A gripper's pinion has to be fixed to its actuator and stay replaceable. This is the piece between them. Datum: the face of the actuator's output flange.

- Flange: Ø35, six M3 threads, 6 mm deep, on a 27 mm circle. Two Ø4 dowels, opposite each other on that circle and midway between threads, stand 2 mm out. Everything turns inside a Ø36 opening.
- Pinion: 8 mm long, its back 4.5 mm in front of the flange. It has a hexagon bore 7.0 mm across flats and 5 mm long, then a Ø9.5 recess, 3 mm deep, toward the front.
- A fixed rail crosses 13 mm in front of the flange.
- Torque reverses at every grip: 1.4 N m in use, 7 N m if the driver's limit is lost.
- 400 a year.

Reversing torque would hammer a loose hexagon, so the pinion is also clamped. An M4 screw and washer in its recess pull it against a Ø14 collar. With 3 kN of clamping and friction of 0.15 at about 5.3 mm radius, the joint holds 2.4 N m, more than the 1.4 N m in use. The hexagon is there for the overload.

The hexagon is 6.9 mm across flats, so the pinion slides on. It ends 0.2 mm short of the pinion's seat, otherwise the washer would clamp the hub and not the pinion. The screw's head ends flush with the pinion, 0.5 mm below the rail.

The hub starts as a Ø35 flange, 4 mm thick, with six countersunk M3 screws and blind holes for the dowels. At 7 N m each dowel takes 260 N.

Only 1.45 mm of metal is left between the M4 thread and the flats, so I choose 42CrMo4, turned and tapped, with hexagon and screw holes milled, then blackened.

The model, in CadQuery:

```python
"""Pinion hub. Flange with a hexagon for the pinion"""

from math import cos, radians, sin
import cadquery as cq

CLEAR = 3.4
SINK_D = 6.72
DOWEL = 4
DOWEL_DRILL = 3.8
DOWEL_ANGLES = (60, 240)
PIN_FLOAT = 0.2  # the second pin of a pair has this room in its slot, toward the first and away from it
REAM_SHORT = 0.6
FLANGE_D = 35
FLANGE_PCD = 27
PIN_FIT = 0.02
PINION_HEX = 7
PINION_SEAT = 5
PINION_FLANGE = 4
PINION_COLLAR = 4.5
HEX_PLAY = 0.1  # across the flats, taken off the hub
COLLAR_D = 14
PINION_HUB_L = PINION_COLLAR + PINION_SEAT - 0.2


def polar(r, angle):
    return r * cos(radians(angle)), r * sin(radians(angle))


def dowel_holes(body, depth):
    """The hole and the slot that set the hub on the output flange's dowels, entered from below."""
    bottom = cq.Workplane("XY")
    hole, other = places = [polar(FLANGE_PCD / 2, a) for a in DOWEL_ANGLES]
    slot_d = DOWEL + PIN_FIT
    mouths = bottom.pushPoints(places).eachpoint(cq.Solid.makeCone(DOWEL / 2 + 0.3, DOWEL / 2, 0.3))
    return (
        body.copyWorkplane(bottom)
        .pushPoints([hole])
        .circle(DOWEL / 2)
        .cutBlind(depth)
        .copyWorkplane(bottom)
        .pushPoints([other])
        .slot2D(slot_d + 2 * PIN_FLOAT, slot_d, DOWEL_ANGLES[1])
        .cutBlind(depth)
        .copyWorkplane(bottom)
        .pushPoints(places)
        .circle(DOWEL_DRILL / 2)
        .cutBlind(depth + REAM_SHORT)
        .cut(mouths)
    )


hub = (
    cq.Workplane("XY")
    .circle(FLANGE_D / 2)
    .extrude(PINION_FLANGE)
    .faces(">Z")
    .workplane()
    .circle(COLLAR_D / 2)
    .extrude(PINION_COLLAR - PINION_FLANGE)
    .copyWorkplane(cq.Workplane("XY", origin=(0, 0, PINION_COLLAR)))
    .polygon(6, (PINION_HEX - HEX_PLAY) / cos(radians(30)))
    .extrude(PINION_HUB_L - PINION_COLLAR)
    .faces(">Z")
    .workplane()
    .hole(4)
    .copyWorkplane(cq.Workplane("XY", origin=(0, 0, PINION_FLANGE)))
    .polarArray(FLANGE_PCD / 2, 30, 360, 6)
    .cskHole(CLEAR, SINK_D, 90)
)

result = dowel_holes(hub, 2.5)
```
